- Hangs under a pallet's rear corner and holds two rubber buffers, one facing back and one forward.
- Datum: the pallet's underside, at the handle's screw. "Back" is toward the pallet's rear end.
- From above come two M6 screws, at 0 and 20 forward; each ends 6 below the underside.
- Buffers: 20 across, 25 long, on one axis 22 below the underside. The rear one has an M6 stud 12 long, the front one a thread 8 deep. The rear buffer's base is 23.5 back.
- Stop pins pass below, with their tops 36 under the pallet.
- Knock on a buffer: 300 N, in either direction.
- 720 a year, indoors.

One stud can hold both buffers if it passes through the lug into the front one. With a 12 mm stud and 6 mm of steel, 6 mm is left to screw in. The same 6 mm suits the two screws from above, which end just there, so I tap the lug M6 and need no nuts under the pallet.

It is an angle, 28 mm wide, laser cut from S235, bent, then drilled, tapped and blackened. The top leg has its threads at 0 and 20 forward. Two screws keep it from turning when a buffer is hit.

The upright leg's rear face is 23.5 back, with a 6.6 mm hole 22 down. The inside of the bend ends 12 below the pallet, just where the 20 mm buffer begins, so the rubber sits flat. The leg ends at 32, level with the buffer and 4 above the pins.

A 300 N knock bends the top leg with 300 x 19 / ((28 − 6) x 6² / 6) = 43 MPa at the first screw.

The model, in CadQuery:

```python
"""Buffer lug."""

import cadquery as cq

CLEAR = {4: 4.5, 5: 5.5, 6: 6.6, 8: 9, 10: 11, 12: 13, 16: 17}
HANDLE_PITCH = 180
LUG_DROP, LUG_W, LUG_T = 32, 28, 6
LUG_SCREW = -20
BUFFER_L = 25
BUFFER_DROP = 22
PALLET_PITCH = 252
LUG_X = (PALLET_PITCH - BUFFER_L) / 2

buffered = True

face = LUG_X - HANDLE_PITCH / 2
angle = (
    cq.Workplane("XZ")
    .polyline([
        (face, -LUG_DROP),
        (face, 0),
        (LUG_SCREW - 10, 0),
        (LUG_SCREW - 10, -LUG_T),
        (face - LUG_T, -LUG_T),
        (face - LUG_T, -LUG_DROP),
    ])
    .close()
    .extrude(LUG_W / 2, both=True)
    .edges(cq.selectors.NearestToPointSelector((face - LUG_T, 0, -LUG_T)))
    .fillet(LUG_T)
    .edges(cq.selectors.NearestToPointSelector((face, 0, 0)))
    .fillet(LUG_T + LUG_T)
    .copyWorkplane(cq.Workplane("XY"))
    .pushPoints([(0, 0), (LUG_SCREW, 0)])
    .hole(6, LUG_T)  # M6
)
if buffered:
    angle = (
        angle.copyWorkplane(cq.Workplane("YZ", origin=(face, 0, -BUFFER_DROP)))
        .pushPoints([(0, 0)])
        .hole(CLEAR[6], LUG_T)
    )

result = angle
```
